At the front of a needle scaler, a ring must close the cylinder, carry the return spring and guide the needles. It comes off at every needle change, on site. Datum: the cylinder's front face.

Inward: a plain mouth, 36.4 mm wide and 2.5 mm deep, then an M36 x 1.5 thread to 12 mm, and a 34 mm bore from 17 mm. The spring, 33.2 mm outside and 27.6 mm inside, must seat at 16 mm. It pushes with 81 to 146 N.

Outward: a nose guide surrounds the ring. It is 41 mm wide inside up to 8 mm, narrows to 33 mm at 23 mm, and ends in a soft 27.5 mm mouth from 26 mm. Exhaust has to flow past the ring inside it.

The needles form a 25 mm bundle and must touch neither spring nor mouth. Hammering must not shake the ring loose. 4,000 a year.

The needles rub here, so this ring is the hard guide that spares its neighbours. Its 26 mm bore leaves the bundle 0.5 mm a side, less than the spring or the mouth does. A snout 30 mm across carries that bore 21 mm forward, close to the mouth.

I turn it from C45, harden only the snout and blacken it. The M36 thread stays tough. Beyond the thread, a plain 33.7 mm end reaches to 16 mm and seats the spring.

The 39 mm flange leaves a 1 mm gap all round for exhaust, 126 mm2. Two flats, 32 mm apart, take a spanner, and 40 Nm tightens it dry. The relief behind the flange is 33.9 mm across; a 33 x 1.5 O-ring in it is squeezed against the cylinder's mouth, and its drag resists loosening.

CAD program (CadQuery, mm):

```python
"""Lock ring."""

import math
import cadquery as cq

FRONT_BORE = 34
FRONT_THREAD = 36
PITCH = 1.5
THREAD_L = 12
LEAD_IN, EDGE = 1, 0.5
LOCK_RING_D, LOCK_RING_FLATS, LOCK_RING_FLANGE, LOCK_RING_COLLAR, LOCK_RING_L = 39, 32, 8, 1.5, 16  # tightened dry to 40 Nm
LOCK_RING_PILOT_D = FRONT_BORE - 0.3  # seats the spring in the plain bore
SNOUT_D, SNOUT_L, SNOUT_BORE = 30, 21, 26  # the lock ring's hardened snout guides the needles clear of the soft nose


def lead_in(d, mouth, length):
    """The 30 degree cone that widens a bore up to its mouth; here it eases the ring over the needles."""
    return [(d, mouth - length), (d + 2 * length * math.tan(math.radians(30)), mouth)]


def bevelled(d, end, size, stock):
    """The chamfer at an end of a diameter, size signed toward the middle; stock for grinding lengthens it."""
    return [(d - 2 * abs(size), end), (d + 2 * stock, end + size + math.copysign(stock, size))][::1 if size > 0 else -1]


def stud(d, pitch, length):
    """A thread under a head at z = 0: its relief, its length and its lead-in."""
    root, relief = d - 1.4 * pitch, 2 * pitch
    return [(root, 0), (root, relief), (d, relief), (d, length - 0.7 * pitch), (root, length)]


LOCK_RING_FRONT = [*bevelled(SNOUT_D, -SNOUT_L, EDGE, 0), (SNOUT_D, -LOCK_RING_FLANGE), *bevelled(LOCK_RING_D, -LOCK_RING_FLANGE, EDGE, 0)]
LOCK_RING_STUD = [*stud(FRONT_THREAD, PITCH, THREAD_L)[:-1], (LOCK_RING_PILOT_D, THREAD_L), (LOCK_RING_PILOT_D, LOCK_RING_L)]
LOCK_RING_INSIDE = [(SNOUT_BORE, -SNOUT_L), *lead_in(SNOUT_BORE, LOCK_RING_L, LEAD_IN)]

profile = [*LOCK_RING_FRONT, (LOCK_RING_D, 0), *LOCK_RING_STUD, *reversed(LOCK_RING_INSIDE)]
lock_ring = (
    cq.Workplane("XZ")
    .polyline([(d / 2, z) for d, z in profile])
    .close()
    .revolve(360, (0, 0), (0, 1))
)

flats = (
    cq.Workplane("XY", origin=(0, 0, -LOCK_RING_COLLAR))
    .rarray(1, LOCK_RING_FLATS + 5, 1, 2)
    .rect(LOCK_RING_D, 5)
    .extrude(-LOCK_RING_FLANGE)
)

result = lock_ring.cut(flats)
```
